On each side of a tracked mower, one carrier holds three wheels in line inside a rubber track and joins them to the chassis; 1,200 are needed a year, for wet and dirty outdoor use. Measured from the floor below the middle wheel, M12 axles cross the part at x 0, height 91 mm, and at x ±302, height 103 mm; the end axles slide 40 mm inward and 28 mm outward, each axle stack is 57.6 mm long between its clamped faces, the wheels are 132 mm (middle) and 156 mm (ends) in diameter and 12 mm thick, and the track's guide horns, 9 to 25 mm either side of centre, reach 51 mm above the floor and come within 52 mm of the end axles. A 4 mm chassis shelf, its top 131 mm up, meets the part 33 mm inboard of the wheels' centreline from x −328 to 226, and any one wheel may carry 1,400 N.

Each axle needs support on both sides of its wheel, so I fold a channel from 4 mm S235, open downward. It is 66 mm wide outside and 58 inside, which leaves 0.4 mm for the bolts to pull up on the stack.

The wheels stand higher than the channel's top at 139 mm, so the web has slots 22 mm wide for the 12 mm discs. The web stops at x ±312, because if it ran as far out as the legs, the guide horns would strike it as they round the end wheels. The legs lie outside the horns and run on to ±354. Their lower edge, 68 mm up, clears the horns by 17 mm.

The end axles get slots 13 mm wide with 68 mm between end centres, the full 40 and 28 mm of travel. With its axle fully out, a front wheel overhangs the shelf by 104 mm: 1,400 N × 104 mm = 146 N m, or 22 MPa in the two legs alone. Laser cutting makes all openings in the flat before two bends.

The model, in FreeCAD:

```python
"""Track beam."""

import FreeCAD as App
import Part
from FreeCAD import Vector

SIDES = (-1, 1)
THICK = 4
CLEAR = {3: 3.4, 4: 4.5, 5: 5.5, 6: 6.6, 8: 9, 10: 11, 12: 13}  # clearance holes
CARCASS = 11
TREAD_H = 14
IDLER_D = 156
ROLLER_D = 132
AXLE_Z, ROLLER_Z = (d / 2 + CARCASS + TREAD_H for d in (IDLER_D, ROLLER_D))
AXLE_BOLT = 12
BEAM_W, BEAM_L, BEAM_WEB_L, BEAM_TOP, BEAM_BOTTOM, BEAM_END_R = 66, 708, 624, 139, 68, 30
AXLE_SLOT_X, WHEEL_SLOT_W, WHEEL_SLOT_X, ROLLER_SLOT_L = (262, 330), 22, 186, 140


def block(length, width, top):
    """A box from the beam's bottom up to top, centred in x and y."""
    return Part.makeBox(length, width, top - BEAM_BOTTOM, Vector(-length / 2, -width / 2, BEAM_BOTTOM))


def bent(width, top, r):
    """A block as long as the beam, with its long top edges rounded."""
    shape = block(BEAM_L, width, top)
    edges = [e for e in shape.Edges if e.CenterOfMass.z > top - 0.01 and abs(e.CenterOfMass.y) > 0.01]
    return shape.makeFillet(r, edges)


def slot(distance, width, depth):
    """A slot along x, with its end centres distance apart, that rises from the XY plane."""
    a, r = distance / 2, width / 2
    sides = [
        Part.LineSegment(Vector(-a, -r, 0), Vector(a, -r, 0)),
        Part.Arc(Vector(a, -r, 0), Vector(a + r, 0, 0), Vector(a, r, 0)),
        Part.LineSegment(Vector(a, r, 0), Vector(-a, r, 0)),
        Part.Arc(Vector(-a, r, 0), Vector(-a - r, 0, 0), Vector(-a, -r, 0)),
    ]
    return Part.Face(Part.Wire([s.toShape() for s in sides])).extrude(Vector(0, 0, depth))


def make_track_beam():
    t, end, tongue = THICK, BEAM_L / 2, BEAM_TOP - 2 * THICK

    # folded sheet
    beam = bent(BEAM_W, BEAM_TOP, 2 * t).cut(bent(BEAM_W - 2 * t, BEAM_TOP - t, t))

    # side outline, with a rounded tongue at each end
    tongues = block(BEAM_L, 2 * BEAM_W, tongue)
    corners = [e for e in tongues.Edges if abs(e.CenterOfMass.y) < 0.01]
    tongues = tongues.makeFillet(BEAM_END_R, corners)
    beam = beam.common(tongues.fuse(block(BEAM_WEB_L, 2 * BEAM_W, BEAM_TOP)).removeSplitter())

    # axle slots and roller hole, across the beam
    across = App.Rotation(Vector(1, 0, 0), 90)
    cuts = []
    for s in SIDES:
        axle_slot = slot(AXLE_SLOT_X[1] - AXLE_SLOT_X[0], CLEAR[AXLE_BOLT], 2 * BEAM_W)
        axle_slot.Placement = App.Placement(Vector(s * sum(AXLE_SLOT_X) / 2, BEAM_W, AXLE_Z), across)
        cuts.append(axle_slot)
    cuts.append(Part.makeCylinder(CLEAR[AXLE_BOLT] / 2, 2 * BEAM_W, Vector(0, BEAM_W, ROLLER_Z), Vector(0, -1, 0)))

    # wheel slots in the top
    cuts.append(slot(ROLLER_SLOT_L - WHEEL_SLOT_W, WHEEL_SLOT_W, t).translated(Vector(0, 0, BEAM_TOP - t)))
    for s in SIDES:
        wheel_slot = slot(2 * (end - WHEEL_SLOT_X) - WHEEL_SLOT_W, WHEEL_SLOT_W, t)
        cuts.append(wheel_slot.translated(Vector(s * end, 0, BEAM_TOP - t)))

    return beam.cut(cuts).removeSplitter()


result = make_track_beam()
Part.show(result)
```
